On a robot's turntable, an arm has to hold a cable tray of 2 kg out to one side. Let u run along the arm from the point nearest the turning axis, and z up from its foot. The foot bolts to a flat face 84 mm from the axis, 45 mm wide (u = -27 to 18) and 13.5 mm high, with M5 screws at u = ±10 and 5 mm dowels at u = -21 and 0, all at z = 6.75. The tray rests at z = 89, with M4 screws at u = -8, 40 and 85, 88 mm from the axis; its weight acts about 53 mm nearer the axis than the foot's face. A bus unit, 96 x 26 mm with two M3 screws 84 mm apart, goes on the side toward the axis. When the lift is down, a fixed bearing cap reaches z = 20 at radii from 98 to 166 mm. Yearly need: 120.

A flat plate on edge is stiff in the direction of the tray's weight and gives the bus unit a face. I mill it from 8 mm 6061; an M4 thread in the top edge then keeps 2 mm of metal on each side.

The foot is 45 mm wide and stays within a radius of 96 mm, inside the bearing cap. Beyond u = 18 the lower edge jumps to z = 32, so it passes 12 mm over the cap, and then climbs to 51 at the end, u = 135. The bus unit's threads are tilted by 9° to follow this edge.

The tray's offset twists the foot by 20 N x 0.057 m = 1.1 N m. Even where holes leave only some 12 mm of its width, that is under 10 MPa. The M5 screws are countersunk in the outer face, and the dowel holes are reamed to slip over their pins.

The model, in build123d:

```python
"""Tray arm."""

from build123d import *

def grid(firsts, seconds):
    return [(a, b) for a in firsts for b in seconds]


def both(half, middle=0):
    return (middle - half, middle + half)


PITCH = {3: 0.5, 4: 0.7, 5: 0.8, 6: 1, 8: 1.25, 12: 1.75}
CLEARANCE = {3: 3.4, 4: 4.5, 5: 5.5, 6: 6.6, 8: 9}
EASY = 0.02
INDEX_H = 13.5
INDEX_Z = 315
INDEX_HOLES = both(10)
TRAY_Z = 404
ARM_T = 8
ARM_SCREW_US = (-8, 40, 85)
ARM_Z, ARM_FOOT, ARM_DOWEL_US = INDEX_Z, (-27, 18), (-21, 0)
ARM_SHAPE = [*grid(ARM_FOOT, [0]), (ARM_FOOT[1], 32), (135, 51), (135, TRAY_Z - ARM_Z), (ARM_FOOT[0], TRAY_Z - ARM_Z)]
INPUT_UNIT_AT = (88, 62)
INPUT_UNIT_TILT = 9
INPUT_UNIT_HOLES = both(42)
HIGH = (Align.CENTER, Align.CENTER, Align.MAX)
CUT = Mode.SUBTRACT


def top(z, points=((0, 0),)):
    return [Pos(x, y, z) for x, y in points]


def front(y, points):
    return [Pos(x, y, z) * Rot(90, 0, 0) for x, z in points]


def back(y, points):
    return [Pos(x, y, z) * Rot(-90, 0, 0) for x, z in points]


def within(frame, places):
    return [frame * place for place in places]


def drill(places, d, depth):
    with Locations(*places):
        Cylinder(d / 2, depth, align=HIGH, mode=CUT)


def tap(places, m, depth, blind=True):
    drill(places, m, depth)
    if blind:
        drill(places, round(m - PITCH[m], 1), depth + 3 * PITCH[m])


def ream(places, d, depth):
    drill(places, d, depth)


def countersink(places, m, depth):
    drill(places, CLEARANCE[m], depth)
    with Locations(*places):
        Cone(m / 2, 1.12 * m, 0.62 * m, align=HIGH, mode=CUT)


def outline(points, plane=Plane.XY, radius=0):
    """A polygon's sketch. A third number rounds that corner; radius rounds the others."""
    flat = [p[:2] for p in points]
    turning = sum(a[0] * b[1] - b[0] * a[1] for a, b in zip(flat, flat[1:] + flat[:1]))
    with BuildSketch(plane) as sketch:
        Polygon(*(flat if turning > 0 else flat[::-1]), align=None)
        for x, y, *own in points:
            if r := own[0] if own else radius:
                fillet(sketch.vertices().sort_by_distance((x, y, 0))[0], r)
    return sketch.sketch


def input_unit_place():
    """On the front face of the tray arm, in that piece's coordinates."""
    return front(0, [INPUT_UNIT_AT])[0] * Rot(0, 0, INPUT_UNIT_TILT)


with BuildPart() as arm:
    extrude(outline([*ARM_SHAPE[:2], (*ARM_SHAPE[2], 6), *ARM_SHAPE[3:]], Plane.XZ), -ARM_T)
    countersink(back(ARM_T, grid(INDEX_HOLES, [INDEX_H / 2])), 5, ARM_T)
    ream(back(ARM_T, grid(ARM_DOWEL_US, [INDEX_H / 2])), 5 + EASY, ARM_T)
    tap(top(TRAY_Z - ARM_Z, grid(ARM_SCREW_US, [ARM_T / 2])), 4, 10)
    tap(within(input_unit_place(), top(0, grid(INPUT_UNIT_HOLES, [0]))), 3, ARM_T, blind=False)

result = arm.part
```
